Before anyone opens our survey robot's sealed hull, they undo one screw on deck to let the pressure even out. Design the piece that holds this screw.

Datum is the crown of the hull, a 6061 aluminium tube of 180 mm with a 3 mm wall. At the vent, a flat of 22 mm diameter lies 0.8 mm below the crown, with a 16 mm hole in its middle. The screw is an M5 x 10 button head, on a nylon washer of 10 x 5.3 x 1 mm that must seal at 2 m depth in sea water. The piece stays in the hull for good, and its own joint must be watertight too. The hatch frame is 21 mm aft of the hole's axis, an antenna 36 mm ahead, and the space inside is free to 30 mm below the crown. We need 30 a year.

The flat leaves only 2.2 mm of hull wall, less than three turns of M5, so the thread needs its own body. I turn it from 6061, the hull's alloy, and weld it in.

- The body is 10 mm long. Through the 1 mm washer, the screw engages 9 mm of thread.
- A 15.8 mm pilot drops into the 16 mm hole and centres the boss. It carries a 0.5 mm lead-in chamfer.
- The 20 mm head is 2.8 mm thick and rests on the flat. Its top stands 2 mm above the crown, so the sealing face can be skimmed after welding without touching the hull.
- The head is 5 mm wider all round than the washer. This rim takes the weld and keeps it off the sealing face.

The part in OpenSCAD (millimetres):

```openscad
// Vent boss. Z points up from the middle of its top face, 2 mm above the hull's crown; the heights 182 and 179.2 count from the floor, with the crown at 180.

$fn = 96;

LEAD_IN = 0.5;
VENT_D = 20;  // a rim for the weld, 5 outside the washer's seat
VENT_TOP = 182;
VENT_L = 10;
VENT_THREAD = 5;
VENT_X = 637;
VENT_SEAT = [VENT_X, 16, 22, 179.2];

module deck_boss(head, shoulder, pilot, length, thread_d) {
    rotate_extrude()
        polygon([
            [thread_d / 2, 0],
            [thread_d / 2, -length],
            [pilot / 2 - LEAD_IN, -length],
            [pilot / 2, -length + LEAD_IN],
            [pilot / 2, -shoulder],
            [head / 2, -shoulder],
            [head / 2, 0]
        ]);
}

deck_boss(VENT_D, VENT_TOP - VENT_SEAT[3], VENT_SEAT[1] - 0.2, VENT_L, VENT_THREAD);
```
